Two gearmotors lie side by side in a crawler's hull. Each turns a bevel pinion that drives one rear axle. This part holds both pinions' bearings.

Datum: the rear axle's axis and the hull's centre plane. Distances run forward from the axle.
- Pinion axes: 17 mm each side of the centre plane, at axle height.
- Each pinion runs in two 6902 bearings (28 mm outside, 7 mm wide), at 26.5 to 33.5 and 42 to 49 mm. Their inner rings are pressed on.
- A flat motor bulkhead begins at 49 mm and can take thrust.
- Bevel wheels sweep 23.2 mm round the axle; chains run 34.2 mm from the centre plane.
- The hull's deck lies 24.5 mm above the axes. Motors and pinions must come out together through a side opening 49 mm high, and go back without resetting the gears.
- Peak pinion torque is 7.5 N m, about 1.4 kN on the bearing next to the gear.
- 120 a year.

Gear mesh depends on where these four bearings sit, so both bores belong in one piece and one set-up. I mill it from 6061-T6: 66 mm wide, 48.8 mm high and 24 mm long.

Width is tight. A 28 mm bore centred at 17 mm reaches 31 mm, and the chain runs at 34.2 mm. I stop the block at 33 mm, which leaves a 2 mm wall there and 6 mm between the bores.

The seats are 28.02 mm, a push fit, and are bored 22.6 mm deep from the bulkhead side. That gives 0.1 mm of end play. A 1.4 mm lip closes the far end; it can be thin because the bevels push the pinions toward the bulkhead.

Two 4 mm dowels and four M4 screws fix the block to the bulkhead. On top are two M4 threads and two reamed 5 mm holes for dowels from the deck. With the deck's screws out and those dowels drawn upward, the unit slides out sideways and returns to the same place.

The model, in CadQuery:

```python
"""Pinion block. It is dowelled to the bulkhead and to the deck, which fixes both bevel meshes; with the deck's two pull dowels drawn, the unit slides out sideways.

The origin lies on the centre plane at axle height, in the bulkhead's motor face, 57 mm forward of the rear axle. z runs back toward the axle and y is up: the bulkhead fills z = 0 to 8, the block z = 8 to 32.
PINION_BEARINGS is measured forward from the axle."""

import cadquery as cq

SIDES = (-1, 1)
PITCH = {4: 0.7}  # ISO 261 coarse
CLEAR = {4: 4.5}  # ISO 273 medium
BEARINGS = {"6902": (15, 28, 7, 19.2)}  # bore, outside, width, inner ring
LEAD = 0.5  # lead-in chamfer
PUSH = 0.02
END_PLAY = 0.1  # of a pair of bearings between the shoulders of its housing
DOWEL_D, DOWEL_L = 4, 12  # ISO 2338
PULL_DOWEL_D = 5
WINDOW_R = 24.5
PINION_BEARINGS = (26.5, 42)
PINION_LIP_D = 26
MOTOR_X = 17
BULKHEAD_T = 8
BULKHEAD_HALF = 33
BLOCK_T, BLOCK_SCREW, BLOCK_DOWEL, DECK_SCREW_X, DECK_DOWEL_X, DECK_DOWEL_DEEP = 24, (27, 18.5), 15, 8, 18, 4.5


def four(x, y):
    return [(i * x, j * y) for i in SIDES for j in SIDES]


def drill(face, at, d, depth, core, drilled):
    """Like holes in one face. A tapped or reamed hole is drawn at its full diameter for its depth, over a deeper core hole."""
    shape = (
        cq.Workplane("XZ")
        .polyline([(0, 0), (d / 2, 0), (d / 2, -depth), (core / 2, -depth), (core / 2, -drilled), (0, -drilled - 0.3 * core)])
        .close()
        .revolve(360, (0, 0), (0, 1))
        .val()
    )
    return cq.Workplane(face).pushPoints(at).eachpoint(lambda loc: shape.moved(loc), True)


def tapped(face, at, d, depth):
    return drill(face, at, d, depth, round(d - PITCH[d], 1), depth + 2 * PITCH[d])


def reamed(face, at, d, depth):
    return drill(face, at, d, depth, round(d - 0.2, 1), depth + 1)


BLOCK_MIDDLE = BULKHEAD_T + BLOCK_T / 2
BLOCK_SCREWS, BLOCK_DOWELS = four(*BLOCK_SCREW), [(0, s * BLOCK_DOWEL) for s in SIDES]
DECK_SCREWS, DECK_DOWELS = ([(s * x, BLOCK_MIDDLE) for s in SIDES] for x in (DECK_SCREW_X, DECK_DOWEL_X))
BULKHEAD_TOP = cq.Plane((0, WINDOW_R, 0), (-1, 0, 0), (0, 1, 0))
BLOCK_FRONT = cq.Plane((0, 0, BULKHEAD_T), (1, 0, 0), (0, 0, -1))

PINION_SEAT_D = BEARINGS["6902"][1] + PUSH
PINION_SEAT_DEEP = PINION_BEARINGS[1] + BEARINGS["6902"][2] - PINION_BEARINGS[0] + END_PLAY

block = (
    cq.Workplane("XY", origin=(0, 0.1, BULKHEAD_T))
    .rect(2 * BULKHEAD_HALF, 2 * WINDOW_R - 0.2)
    .extrude(BLOCK_T)
    .edges("|Z")
    .fillet(2)
)

# pinion seats and lips
block = (
    block.faces("<Z")
    .workplane(origin=(0, 0, BULKHEAD_T))
    .pushPoints([(s * MOTOR_X, 0) for s in SIDES])
    .cboreHole(PINION_LIP_D, PINION_SEAT_D, PINION_SEAT_DEEP)
    .faces("<Z")
    .edges(cq.selectors.RadiusNthSelector(-1))
    .chamfer(LEAD - PUSH / 2)
)

# screws
block = (
    block.faces("<Z")
    .workplane(origin=(0, 0, BULKHEAD_T))
    .pushPoints(BLOCK_SCREWS)
    .hole(CLEAR[4])
)

# dowels, deck screws, deck dowels
result = (
    block.cut(reamed(BLOCK_FRONT, BLOCK_DOWELS, DOWEL_D + PUSH, DOWEL_L - BULKHEAD_T + 3))
    .cut(tapped(BULKHEAD_TOP, DECK_SCREWS, 4, 8))
    .cut(reamed(BULKHEAD_TOP, DECK_DOWELS, PULL_DOWEL_D + PUSH, DECK_DOWEL_DEEP + 1.5))
)
```
